A downward optical sensor, 33 × 25 × 9 mm, needs a protective box under a drone that lands in grass and dust. The box fixes to a flat plate 72 mm above the ground, where M3 nuts sit 11 mm ahead of and behind the centre and a 10 mm hole between them passes the sensor's 2 mm lead; the sensor's eyes, 9 and 10 mm across, lie 9.5 mm ahead of and behind the same centre and 7.2 mm in from the sensor's right edge, a load carrier's nearest screws are 50 mm ahead, and the plate is 3 mm thick. Plan for 5,000 a year, with the sensor replaceable while the box stays on the aircraft.

The sensor must come out with the box in place, so the box opens at the side. It is moulded in PA6-GF30 with 1.8 mm walls, 57 mm long and 25 mm high, and its underside stays 42 mm off the ground.

The sensor slides in between two rails whose lips hold it down, as far as a rib at the back. Four 1.8 mm pilot holes round the mouth take a lid's screws, and the corners behind them are hollowed so that the bosses don't sink.

Two bosses bridge the 5 mm up to the plate. Their screws sit under 3 mm of plastic, and a key reaches them through the sensor's own windows before the sensor goes in, so no outside flange is needed. The windows are 2.5 mm wider than the eyes.

A 9.5 mm spigot stands through the plate's hole and 1 mm beyond, so the lead never rubs on a cut laminate edge.

CAD program (CadQuery, mm):

```python
"""Belly housing. Box for the downward sensor, open to the left (-y), with the aircraft's nose toward -x; z = 0 at its underside."""

import math
import cadquery as cq

ARM_Z = 75
M3_FREE = 3.5
TAPPING_HOLE = 1.8
BOTTOM_T = 3
BOTTOM_Z = ARM_Z - BOTTOM_T
DRAFT, CORE_DRAFT = 1, 0.6  # on walls, and on long cores
POD, POD_Z, POD_WALL, POD_LID_T, POD_R = (57, 40, 25), 42, 1.8, 2, 3
POD_SCREWS, POD_GRIP, POD_LID_SCREW = ((-11, 0), (11, 0)), 3, (25, 9)
POD_FLANGE, POD_RELIEF = 8, 2.6  # behind the lid screws' bosses the corners are hollowed
BUSH_D = 9.5
BUSH_BORE = 6.5
SENSOR, SENSOR_EYES = (33, 25, 9), ((-9.5, 9), (9.5, 10))


def span(x, y, radius=0):
    """A rectangle between two x and two y."""
    s = cq.Sketch().push([(sum(x) / 2, sum(y) / 2)]).rect(x[1] - x[0], y[1] - y[0]).reset()
    if radius:
        s = s.vertices().fillet(radius).reset()
    return s


def disc(d, x=0, y=0):
    return cq.Sketch().push([(x, y)]).circle(d / 2).reset()


def drafted(plane, sketch, start, end, lean=DRAFT):
    """A prism from the height start to end, which narrows by its draft on the way."""
    return plane.workplane(offset=start).placeSketch(sketch).extrude(end - start, taper=lean)


BASE = cq.Workplane("XY")
POD_MOUTH = cq.Workplane("XZ", origin=(0, POD_LID_T - POD[1] / 2, POD[2] / 2))  # z runs out of the mouth
POD_CORNERS = [(i * POD_LID_SCREW[0], j * POD_LID_SCREW[1]) for i in (-1, 1) for j in (-1, 1)]


def pod_corner(x, y, radius):
    """All that lies beyond a lid screw's boss, toward its corner."""
    (x0, x1), (y0, y1) = (sorted((v - math.copysign(radius, v), 2 * v)) for v in (x, y))
    return span((x0, x1), (y0, y1), radius)


def pod_room():
    """The inside, with two rails whose lips hold the sensor down"""
    (length, width, height), rail = POD, SENSOR[0] / 2 + 0.5
    floor, lip = POD_WALL - height / 2, POD_WALL + SENSOR[2] + 0.7 - height / 2
    side, end = length / 2 - POD_WALL, POD_LID_T + POD_WALL - width
    room = drafted(POD_MOUTH, span((-side, side), (lip + 1.1, -floor)), 0, end, CORE_DRAFT)  # above the rails
    for x, y in (
        ((2.5 - rail, rail - 2.5), (floor, -floor)),  # between the lips
        ((-rail, rail), (floor, lip)),  # the sensor's place
        ((-side, -rail - 1.1), (floor, -floor)),  # outside the rails
        ((rail + 1.1, side), (floor, -floor)),
    ):
        room = room.union(drafted(POD_MOUTH, span(x, y), 0, end, CORE_DRAFT))
    for x, y in POD_CORNERS:
        # the bosses widen as the room narrows
        room = room.cut(drafted(POD_MOUTH, pod_corner(x, y, POD_RELIEF + POD_WALL), 0, end, -CORE_DRAFT))
    return room


(length, width, height), neck = POD, BOTTOM_Z - POD_Z
back = POD_LID_T - width

body = drafted(
    POD_MOUTH, span((-length / 2, length / 2), (-height / 2, height / 2), POD_R), 0, back, CORE_DRAFT
).faces(">Y").edges().fillet(1.5)
for x, y in POD_CORNERS:
    body = body.cut(drafted(POD_MOUTH, pod_corner(x, y, POD_RELIEF), back, -POD_FLANGE, CORE_DRAFT))
body = body.cut(POD_MOUTH.pushPoints(POD_CORNERS).circle(TAPPING_HOLE / 2).extrude(-7))

for x, y in POD_SCREWS:
    body = body.union(drafted(BASE, disc(10.6, x, y), height - 1, neck))
body = body.union(drafted(BASE, disc(BUSH_D), height - 1, neck + BOTTOM_T + 1))
body = body.cut(pod_room())
body = body.union(
    drafted(POD_MOUTH, span((-0.8, 0.8), (1 - height / 2, 6 - height / 2)), back + 1, -SENSOR[1] - 0.4, CORE_DRAFT)
)  # the sensor's back stop

# The sensor's windows, through which a key reaches the screws' seats
for (x, d), (screw, _) in zip(SENSOR_EYES, POD_SCREWS):
    body = body.cut(drafted(BASE, disc(d + 2.5, x), -1, POD_WALL + 1))
    body = body.cut(drafted(BASE, disc(7.2, screw), -1, neck - POD_GRIP, CORE_DRAFT))

body = body.cut(BASE.workplane(offset=neck).pushPoints(POD_SCREWS).circle(M3_FREE / 2).extrude(-POD_GRIP))
body = body.cut(drafted(BASE, disc(BUSH_BORE), neck + BOTTOM_T + 1, height - 3))

result = body
```
